Design the removable tail of a drone's body: 200 a year, no mould money. y runs aft, z up from the ground. The body ends at y = 104.

It fixes with M2.5 screws at two places. The deck's lip has holes at x = ±8, y = 109.5, underside z = 340. The lower arm plate is tapped at x = ±24, y = 109.5, underside z = 253.9. Folding arms need everything beyond x = ±31 up to y = 146, from z = 253.9 to 278.1.

Inside, a laser ranger looks aft at z = 316: body 30 x 19 x 34 mm, two 12 mm eyes 15 apart, screw ears 38 apart and 14.5 behind its face. A flat antenna, 36 x 10 mm, must stand upright. A fan blows in; let its air out through at least 1,000 mm². Stay within x = ±58, y = 190 and z = 245 to 340. Showers, -20 to 50 °C.

With 200 a year and no mould, I print the cover from PA12 powder. That also allows the bosses, the fin and the deep arm notches in one piece, without draft.

It is a faceted shell with walls of about 1.5 mm, 102 mm wide and reaching back to y = 168. A notch on each side, from x = 30 out and back to y = 147.5, clears the arms.

Two bosses under the deck's lip take M2.5 threaded inserts. Two short posts under the arm plate pass screws from below, so all four screws are driven from outside.

Five slots in the rear face, 38 x 3.6 mm, and three in the floor, 40 x 4.5 mm, give about 1,200 mm² of outlet. The floor slots also let water out. The ranger's ears screw to two bosses, and its eyes look through one slot 12.6 mm high. A fin with a gusset holds the antenna upright.

The part in CadQuery (millimetres):

```python
"""Tail cover. ."""

import cadquery as cq

CLEAR = {2: 2.4, 2.5: 2.9, 3: 3.4}
PILOT = 1.7  # for 2.2 tapping screws
MID_Z, ARM_STEP = 297, 62  # middle of the frame; front arms above rear arms
REAR_Z = MID_Z - ARM_STEP / 2
FRAME_X, FRAME_Y, FRAME_H = 49, 104, 86  # half width inside the side frames, half length, height
PLATE = 2
DECK_Z = MID_Z + FRAME_H / 2
SIDE_X = FRAME_X + PLATE
BODY_X = 53
BODY_LOW = 250
SKIN = 1.5  # wall of the covers
COVER_Y = FRAME_Y + 5.5
COVER_X = 24
COVER_GRIP = 3.5
LIP_X = 8
PIVOT_Y = 115
YOKE_T = 2.5
YOKE_GAP = 19.2
YOKE_H = YOKE_GAP / 2 + YOKE_T
CORNER_Y = -127
NOSE_WAIST = 42
NOTCH_X, NOTCH_Y = 30, 147.5  # room for the hinges
TAIL_Y, TAIL_W, TAIL_TOP = 168, 26, 338.5
TAIL_SLOT, KEEL_SLOT, KEEL_SLOTS = (38, 3.6), (40, 4.5), (122, 130, 138)  # air outlets, 1,200 mm2 together
EYE_PITCH = 15
EYE_D = 12
TAIL_EYE_Z = 316
RANGER_EAR = 14.5
RANGER_HOLES = 38
DIPOLE = (36, 10, 1)
FIN_Y = 148


def both_sides(half):
    return [*half, *((-x, y) for x, y in reversed(half))]


def block(xs, ys, zs):
    """A box between two limits on each axis."""
    middle = tuple(sum(v) / 2 for v in (xs, ys, zs))
    return cq.Workplane("XY", origin=middle).box(*(abs(v[1] - v[0]) for v in (xs, ys, zs)))


def boss(points, z, d, length):
    """Round posts that hang down from z."""
    return cq.Workplane("XY", origin=(0, 0, z)).pushPoints(points).circle(d / 2).extrude(-length)


def pair(x, y, pitch):
    return [(x - pitch / 2, y), (x + pitch / 2, y)]


TAIL_LIP = pair(0, COVER_Y, 2 * LIP_X)
TAIL_POSTS = pair(0, COVER_Y, 2 * COVER_X)


def tier(levels, inset=0, past=0):
    """A faceted body through levels (z, corners of the +x half from the rear facet forward to the body's end)."""
    wires = []
    for z, corners in levels:
        (x0, y0), *rest = corners
        half = [(x0 - inset * 0.8, y0 - inset), *((x - inset * 1.05, y - inset * 0.15) for x, y in rest)]
        points = both_sides([*half, (half[-1][0], FRAME_Y - past)])
        wires.append(cq.Wire.makePolygon([cq.Vector(x, y, z) for x, y in points], close=True))
    return cq.Workplane(obj=cq.Solid.makeLoft(wires, True))


def raised(level, by):
    return level[0] + by, level[1]


step_z = REAR_Z + YOKE_H + 0.3
keel = [(BODY_LOW, [(TAIL_W - 8, TAIL_Y - 10), (NOSE_WAIST, -CORNER_Y)]), (step_z, [(TAIL_W - 4, TAIL_Y), (NOSE_WAIST, -CORNER_Y)])]
upper = [(z, [(w, y), (SIDE_X, PIVOT_Y + 5)]) for z, w, y in ((step_z, TAIL_W - 4, TAIL_Y), (MID_Z, TAIL_W, TAIL_Y), (TAIL_TOP - 9, TAIL_W, TAIL_Y), (TAIL_TOP, TAIL_W, TAIL_Y - 8))]

tail = (
    tier(keel)
    .union(tier(upper))
    .cut(tier([raised(keel[0], SKIN), raised(keel[1], 2 * SKIN)], SKIN, 1))
    .cut(tier([raised(upper[0], SKIN), *upper[1:-1], raised(upper[-1], -SKIN)], SKIN, 1))
)
for s in (1, -1):
    tail = tail.cut(block((s * NOTCH_X, s * BODY_X), (FRAME_Y, NOTCH_Y), (REAR_Z - YOKE_H - 0.3, step_z)))

tail = (
    tail
    .union(boss(TAIL_POSTS, REAR_Z - YOKE_H, 8.4, REAR_Z - YOKE_H - BODY_LOW - 0.5))  # they hang under the lower yoke plate
    .cut(boss(TAIL_POSTS, REAR_Z - YOKE_H, CLEAR[2.5], COVER_GRIP))
    .cut(boss(TAIL_POSTS, REAR_Z - YOKE_H - COVER_GRIP, 5.3, SKIN))
    .union(boss(TAIL_LIP, DECK_Z, 7.5, 6.5))
    .cut(boss(TAIL_LIP, DECK_Z, 3.5, 5))
)

ears = cq.Workplane("XZ", origin=(0, TAIL_Y - SKIN - RANGER_EAR, TAIL_EYE_Z)).pushPoints(pair(0, 0, RANGER_HOLES))
tail = tail.union(ears.circle(3).extrude(-(RANGER_EAR + 0.5)))
tail = tail.cut(ears.circle(PILOT / 2).extrude(-9))

eyes = cq.Workplane("XZ", origin=(0, TAIL_Y, TAIL_EYE_Z)).slot2D(EYE_PITCH + EYE_D + 0.6, EYE_D + 0.6).extrude(SKIN + 0.2)
tail_slots = cq.Workplane("XZ", origin=(0, TAIL_Y, MID_Z - 4)).rarray(1, 5, 1, 5).slot2D(*TAIL_SLOT).extrude(SKIN + 0.2)
keel_slots = cq.Workplane("XY", origin=(0, 0, BODY_LOW)).pushPoints([(0, y) for y in KEEL_SLOTS]).slot2D(*KEEL_SLOT).extrude(SKIN)
tail = tail.cut(eyes).cut(tail_slots).cut(keel_slots)

floor, top = BODY_LOW + SKIN / 2, BODY_LOW + SKIN + DIPOLE[0] + 2
fin = block((-DIPOLE[1] / 2 - 1, DIPOLE[1] / 2 + 1), (FIN_Y, FIN_Y + SKIN), (floor, top))
gusset = (
    cq.Workplane("YZ")
    .polyline([(FIN_Y + SKIN, floor), (FIN_Y + 7, floor), (FIN_Y + SKIN, top)])
    .close()
    .extrude(SKIN / 2, both=True)
)  # the fin's gusset
tail = tail.union(fin).union(gusset)

result = tail
```
